Lines for a welding robot come down beside its vertical ram in a drag chain. Where the chain ends, we need a duct that holds its end link and guides the lines on toward the robot.

Heights are from the ram's lower end, which is the underside of its 24 mm flange. The ram is a 200 mm square steel tube.
- Chain: 110 mm wide, 44 mm thick, centred 90 mm out from one side face. Its outer side stands 13 mm past the ram's adjoining outer face. Its end link starts at 590 mm and reaches 60 mm up.
- Gussets on the ram reach up to 134 mm.
- A 20 mm rod at 195 mm is welded to the duct, 110 mm out from the side face. It sticks out 540 mm and carries 50 N at its tip.
- A 14 mm wire liner leaves the chain and turns outward onto that rod, bending no tighter than 150 mm.
- The other lines leave at the bottom.

Lines must be laid in from the side, plugs and all.

The lines have to go in sideways, so the duct is an open channel, not a tube. It is bent from 6 mm S235 sheet, 165 mm wide, with legs of 110 mm, and 500 mm long. One leg is welded flat to the ram's side. The web stands outside, behind the chain. The channel starts at 170 mm, clear of the gussets.

The chain's end link is screwed to the web by four M6 threads, 96 mm apart across and 30 mm apart in height. The 6 mm sheet gives them six turns, so no nuts are needed. Inside, 153 mm of width leaves room beside the 110 mm chain.

The same thickness carries the rod: 50 N at 540 mm is 27 N m on the web.

The liner can't turn square through the web. On a 150 mm radius it crosses at about 30° from upright, so its way out is an upright slot, 110 × 36 mm, a little above the rod. A closed slot would miss the need to lay the liner in from the side: it would have to be threaded through end first, with a coupling under 36 mm thick or with none fitted yet. So the slot is opened to the web's lower edge by a gap 18 mm wide, 74 to 92 mm out from the ram's side face, which runs up beside the rod to 300 mm and has its corners rounded to 5 mm. The liner is laid in before the other lines, and slipped up the gap and sideways into the slot. The web below the slot holds the rod from one side only: 27 N m twists a strip of 60 × 6 mm to about 40 MPa, and S235 bears about 135 MPa in shear. Laser cutting makes the slot, its gap and the holes for cable ties in the flat blank; the threads are drilled and tapped after bending.

A plain channel wouldn't hold the lines: they could drag on the chain, or spill out of the open side. So they are tied to the web, which has two rows of holes for cable ties, at 380 and 540 mm: five 8 mm holes in each, 20 mm apart and centred behind the chain.

CAD program (CadQuery, mm):

```python
"""Cable duct. z = 0 is its lower end, 170 above the ram's; x = 0 is the web's outer face, and y = 0 lies on the ram's side face.

DUCT_Z and Z_CHAIN_RAM count from the floor, and Z_CHAIN_Y from the ram's middle.
"""

import cadquery as cq

Z_CHAIN_WIDTH = 110
CHAIN_SIDE, CHAIN_END = 14, 60
Z_CHAIN_Y = 190
Z_CHAIN_RAM = 3020
RAM = 200
DUCT_Z = 2600
DUCT_H = 500
DUCT_W = 110
DUCT_D = 165
DUCT_T = 6
DUCT_R = 1.5 * DUCT_T  # inside the bends
DUCT_SLOT_AT, DUCT_SLOT_L, DUCT_SLOT_W = (108, 115), 110, 36  # the liner's way out to the rod
DUCT_GAP, DUCT_GAP_TOP, DUCT_GAP_R = (74, 92), 130, 5  # opens the slot to the lower edge, so that the liner is laid in from the side
DUCT_TIE_YS, DUCT_TIE_ZS = (-40, -20, 0, 20, 40), (210, 370)  # holes for cable ties, across from the chain's middle and up


def chain_screws(width):
    """The screws of a chain's end link, from its tip: (along, across)."""
    return [(-along, side * (width - CHAIN_SIDE) / 2) for along in (15, CHAIN_END - 15) for side in (-1, 1)]


inside = (
    cq.Workplane("XY", origin=(DUCT_T, DUCT_T, 0))
    .box(DUCT_W - DUCT_T, DUCT_D - 2 * DUCT_T, DUCT_H, centered=False)
    .edges("|Z and <X")
    .fillet(DUCT_R)
)
duct = (
    cq.Workplane("XY")
    .box(DUCT_W, DUCT_D, DUCT_H, centered=False)
    .edges("|Z and <X")
    .fillet(DUCT_R + DUCT_T)
    .cut(inside)
)

screws = (
    cq.Workplane("YZ")
    .pushPoints([(Z_CHAIN_Y - RAM / 2 + y, Z_CHAIN_RAM - DUCT_Z - z) for z, y in chain_screws(Z_CHAIN_WIDTH)])
    .circle(6 / 2)
    .extrude(DUCT_T)
)
slot = cq.Workplane("YZ").center(*DUCT_SLOT_AT).slot2D(DUCT_SLOT_L, DUCT_SLOT_W, 90).extrude(DUCT_T)
gap = (
    cq.Workplane("YZ")
    .center(sum(DUCT_GAP) / 2, DUCT_GAP_TOP / 2)
    .rect(DUCT_GAP[1] - DUCT_GAP[0], DUCT_GAP_TOP)
    .extrude(DUCT_T)
)
duct = duct.cut(screws).cut(slot.union(gap))

corners = cq.selectors.BoxSelector(
    (-1, DUCT_GAP[0] - 1, -1), (DUCT_T + 1, DUCT_GAP[1] + 1, DUCT_GAP_TOP + 1)
)
duct = duct.edges("|X").edges(corners).fillet(DUCT_GAP_R)

ties = (
    cq.Workplane("YZ")
    .pushPoints([(Z_CHAIN_Y - RAM / 2 + y, z) for y in DUCT_TIE_YS for z in DUCT_TIE_ZS])
    .circle(8 / 2)
    .extrude(DUCT_T)
)

result = duct.cut(ties)
```
